- Carries the moving electrode of a vacuum capacitor and slides on a fixed ceramic pin, without grease, for 50,000 strokes of 9 mm.
- Datum: its lower end, z = 0, in the lowest position.
- Pin: alumina, 5.96 mm diameter, coming from below and ending at z = 34.5. At least 4 mm of it must stay uncovered inside the lower end, and wear dust from the bore has to be caught. The pin's socket ends at z = -6, with a well in its top, 10 mm wide and 1.5 mm deep, round the pin.
- Nine electrode cups with 16 mm holes, stacked from z = 2.3 to 5. On them a support plate with a 16 mm bore, up to z = 10. All are brazed on.
- Lead screw: a 7.94 mm tenon, brazed in from z = 35 to the top at z = 41; pull up to 141 N.
- Above the plate: air outside, vacuum inside, and a surrounding bore of 16.1 mm.
- 3,000 a year.

Dry sliding on alumina in vacuum, after a furnace braze, rules out grease and brass, whose zinc would boil off. Phosphor bronze runs well on the ceramic and brazes. The tube is turned from bar, with the bore and the outside cut in one chucking so that the cups run true to the pin.

The bore is 6 mm, 0.04 mm over the pin. It bears on 30.5 mm of pin at the bottom of the stroke and still on 21.5 mm at the top. A well, 10 mm wide and 4 mm deep, bares the pin at the lower end. It opens downward, so it can't hold loose dust: that drops along the pin into the socket's well, which is as wide and catches it.

The stem is 15.98 mm, which centres cups and plate and clears the surrounding bore. A 19 mm head, 2.3 mm tall, gives the cup stack a 1.5 mm ledge to sit on, and its lower edge is rounded to 1.2 mm against high field. At the top an 8 mm counterbore takes the tenon, whose braze closes the tube against air.

The part in FreeCAD (millimetres):

```python
"""Guide tube."""

import FreeCAD as App
import Part
from FreeCAD import Vector

SEAT_Z = 7.7
CUPS = 9
OVERLAP = 8.7
CUP_H = 13
CUP_T = 0.3
CUP_R = 1.2
CARRIER_Z = SEAT_Z + 2 * CUP_H - OVERLAP
PIN_D = 6
STEM_D = 16
STEM_FIT = STEM_D - 0.02  # it centres the cups
GUIDE_Z, GUIDE_L, GUIDE_HEAD_D = 20, 41, 19
GUIDE_HEAD_L = CARRIER_Z - CUPS * CUP_T - GUIDE_Z
WELL_D = 10
GUIDE_WELL = 4
SCREW_D = 8
TENON_L = 6


def rod(d, low, high):
    """A round along z."""
    return Part.makeCylinder(d / 2, high - low, Vector(0, 0, low))


def rims(part, d, z):
    """The round edges with the given diameter and height."""
    return [e for e in part.Edges if isinstance(e.Curve, Part.Circle)
            and abs(2 * e.Curve.Radius - d) < 1e-3 and abs(e.Curve.Center.z - z) < 1e-3]


tube = rod(GUIDE_HEAD_D, 0, GUIDE_HEAD_L)
tube = tube.fuse(rod(STEM_FIT, GUIDE_HEAD_L, GUIDE_L)).removeSplitter()
tube = tube.makeFillet(CUP_R, rims(tube, GUIDE_HEAD_D, 0))
tube = tube.cut(rod(PIN_D, 0, GUIDE_L))
tube = tube.cut(rod(WELL_D, 0, GUIDE_WELL))
tube = tube.cut(rod(SCREW_D, GUIDE_L - TENON_L, GUIDE_L))

result = tube
Part.show(result)
```
